This upright closes the house end of a hen run's side frame, and the run's gate latches on it. Measure from the ground and from the face against the house.

The frame is 783 mm high and 33 mm thick. Corner blocks take 44 mm at each end; their spigots are 17.3 x 27.8 mm and 22 mm long, centred 11.25 mm from the house face and mid-thickness. M6 thumb screws arrive from outside at heights of 80 and 703 mm, 11.25 mm from the house face. An M5 latch pivot passes through at 140 mm, 26.25 mm from that face. A gate stop is cemented to the inner face from 618 to 712 mm. A gate push can put 100 N on this latch.

One section should serve all the frame's bars. The others hold welded mesh of 0.9 mm wire, up to 10.5 mm deep in their inner edges. Outdoors, hosed; 5,000 a year.

The stile is a 695 mm length of extruded rigid PVC, which needs no paint and takes solvent cement at the corner blocks. The section is 33 mm square with 2.5 mm walls. Its main chamber, 17.5 x 28 mm, leaves 0.1 mm a side round the spigots.

The inner edge has the mesh slit, 11 mm deep, 2.4 mm wide at its lips and 3.6 mm behind them. It stays empty here, but keeping it lets one die make every bar.

A 2.5 mm plastic wall is too thin for M6 threads that a buyer will undo. I drill two 9 mm holes through the outer wall only, countersunk to 10 mm, for blind rivet nuts.

The latch pivot gets a 5.5 mm hole through the full thickness. It runs midway between the inner edge's wall and the web at the slit's floor, and crosses both slit walls. The slit between them is open, so a screw pulled up hard would pinch it and strain the web. The pivot therefore takes a lock nut, run up only until the latch turns with a light drag. All holes are drilled in one jig after sawing.

CAD program (OpenSCAD, mm):

```openscad
/*
Latch stile. The origin is at mid-height, 391.5 mm above the ground.

x points down, y from the house face toward the gate, z from the inner face to the outer.
*/

$fn = 96;

SIDES = [1, -1]; // the slit's two flanks
WALL = 2.5;
M5_CLEAR = 5.5;
BAR = 33;
FRAME_H = 783;
ARM = 44;
SLIT = 2.4; // takes the edge of the mesh, two wires thick
SLIT_DEEP = 11;
SLIT_WALL = 2;
FLARE = 0.6; // the slit widens behind its lips: adhesive is run in, and sets as a key round the edge wire
KEY_AT = 3;
KEY_W = 3.6;
BOND = 0.1;
SPIGOT_W = BAR - WALL - SLIT_DEEP - SLIT_WALL - 2 * BOND;
SPIGOT_AT = WALL + BOND + SPIGOT_W / 2;
FRAME_SCREWS = [80, FRAME_H - 80];
RIVET_NUT_D = 9;
RIVET_NUT_HEAD = 10;
LOW_BUTTON_Z = 140;
BUTTON_AT = BAR - (SLIT_DEEP + WALL) / 2;
eps = 0.01;

// A length of profile along x, about its middle.
module run(length) {
    rotate([90, 0, 90])
        linear_extrude(length, center = true)
            children();
}

module rect(u0, u1, v0, v1) {
    translate([u0, v0])
        square([u1 - u0, v1 - v0]);
}

module slit() {
    flank = [
        [-eps, SLIT / 2 + FLARE + eps],
        [FLARE, SLIT / 2],
        [KEY_AT, SLIT / 2],
        [KEY_AT, KEY_W / 2],
        [SLIT_DEEP, KEY_W / 2]
    ];
    last = len(flank) - 1;
    polygon([
        for (side = SIDES, i = [0 : last])
            let (p = flank[side > 0 ? i : last - i])
                [BAR - p[0], BAR / 2 + side * p[1]]
    ]);
}

module bar(length) {
    run(length)
        difference() {
            union() {
                difference() {
                    offset(r = 1) offset(delta = -1) rect(0, BAR, 0, BAR);
                    rect(WALL, BAR - WALL, WALL, BAR - WALL);
                }
                rect(BAR - SLIT_DEEP - SLIT_WALL, BAR, (BAR - KEY_W) / 2 - SLIT_WALL, (BAR + KEY_W) / 2 + SLIT_WALL);
                rect(BAR - SLIT_DEEP - SLIT_WALL, BAR - SLIT_DEEP, 1, BAR - 1); // web under the screw heads
            }
            slit();
        }
}

// Countersunk at 90 degrees, down from z = 0.
module rivet_nut_hole() {
    sink = (RIVET_NUT_HEAD - RIVET_NUT_D) / 2;
    translate([0, 0, -WALL - eps])
        cylinder(h = WALL + 2 * eps, d = RIVET_NUT_D);
    translate([0, 0, -sink])
        cylinder(h = sink + eps, r1 = RIVET_NUT_D / 2, r2 = RIVET_NUT_HEAD / 2 + eps);
}

latch = true;

module stile() {
    difference() {
        bar(FRAME_H - 2 * ARM);
        for (height = FRAME_SCREWS)
            translate([height - FRAME_H / 2, SPIGOT_AT, BAR])
                rivet_nut_hole();
        if (latch)
            translate([FRAME_H / 2 - LOW_BUTTON_Z, BUTTON_AT, -eps])
                cylinder(h = BAR + 2 * eps, d = M5_CLEAR);
    }
}

stile();
```
